Please design the gear on the motor shaft of a small servo. The shaft is 1 mm, knurled, and ends 2.2 mm above the motor's front face, which is the datum. The motor's nose fills the first 0.7 mm, and a ceiling lies at 2.4 mm. Motor and gear go in together from below through a 4.05 mm hole.

It drives an acetal wheel of 43 teeth, module 0.2, 20°, with a profile shift of -0.5. That wheel stands 5.2 mm away and occupies 1.2 to 2.1 mm above the datum. Stall torque is 2.5 mN m at the highest voltage, and speed is up to about 15,600 rpm, in grease. Our hobs cut nothing finer than module 0.3. Yearly need: 50,000.

The centres fix the tooth count: 2 x 5.2 / 0.2 - 43 = 9. Nine plain 20° teeth would be undercut, and the wheel's shift of -0.5 leaves room for +0.5 here, which cures it. The tips are cut back by 0.1 module to keep a land, giving 2.36 mm across, well inside the hole.

Module 0.2 is too fine for the hobs. Drawn brass pinion wire brings the teeth ready made, so a lathe only has to face, drill and part off.

At stall the teeth carry 2.5 / 0.9 = 2.8 N, little for brass. The 0.95 mm bore presses on the knurled shaft, with a chamfer below to start it. It leaves 0.27 mm under the tooth roots.

The gear is 1.3 mm long, from 0.9 to 2.2 mm above the motor. That covers the wheel's full face and clears nose and ceiling by 0.2 mm each.

The model, in OpenSCAD:

```openscad
// Motor pinion. Its underside is at z = 0, which lies 0.9 mm above the motor's front face.

$fn = 96;
eps = 0.01;

MESH_1 = [0.2, 9];  // module, teeth
SHIFT = 0.5;
BACKLASH = 0.015;
TOPPED = 0.1;  // modules taken off the pinions' tips, to leave them a land
BORE_CHAMFER = 0.1;
MOTOR_PINION_H = 1.3;
MOTOR_PINION_BORE = 0.95;

function polar(r, angle) = r * [cos(angle), sin(angle)];

function tip_d(m, teeth, shift) =
    m * (teeth + 2 + 2 * shift - (shift > 0 ? 2 * TOPPED : 0));

// Outline of an involute spur gear with a tooth on +X and rounded roots.
module toothed(m, teeth, shift, alpha = 20, thinned = BACKLASH) {
    deg = 180 / PI;
    pitch = 360 / teeth;
    tip = tip_d(m, teeth, shift) / 2;
    root = m * (teeth / 2 + shift - 1.25);
    heel = root + 0.25 * m;
    base = m * teeth / 2 * cos(alpha);
    at_base = ((m * (PI / 2 + 2 * shift * tan(alpha)) - thinned) / (m * teeth)
        + tan(alpha)) * deg - alpha;

    // Radius and half the tooth's angle, from the base circle to the tip
    steps = 12;
    flank = [for (i = [0:steps])
        let (r = base + pow(i / steps, 2) * (tip - base),
             roll = acos(min(1, base / r)))
        [r, at_base - tan(roll) * deg + roll]];

    // Root arc, from heel to heel through the root circle
    gap = pitch / 2 - at_base;
    half_chord = heel * sin(gap);
    sagitta = heel * cos(gap) - root;
    root_r = (pow(half_chord, 2) + pow(sagitta, 2)) / (2 * sagitta);
    sweep = asin(half_chord / root_r);
    root_steps = 16;

    polygon([for (k = [0:teeth - 1])
        let (a = k * pitch, mid = a + pitch / 2)
        each concat(
            [for (i = [0:steps]) polar(flank[i][0], a - flank[i][1])],
            [polar(tip, a)],
            [for (i = [steps:-1:0]) polar(flank[i][0], a + flank[i][1])],
            [for (i = [0:root_steps])
                polar(root + root_r, mid)
                + polar(root_r, mid + 180 + sweep * (1 - 2 * i / root_steps))]
        )
    ]);
}

mesh = MESH_1;
height = MOTOR_PINION_H;
bore = MOTOR_PINION_BORE;

difference() {
    linear_extrude(height)
        toothed(mesh[0], mesh[1], SHIFT);

    translate([0, 0, -eps])
        cylinder(h = height + 2 * eps, d = bore);

    translate([0, 0, -eps])
        cylinder(h = BORE_CHAMFER + 2 * eps,
                 r1 = bore / 2 + BORE_CHAMFER + eps,
                 r2 = bore / 2 - eps);
}
```
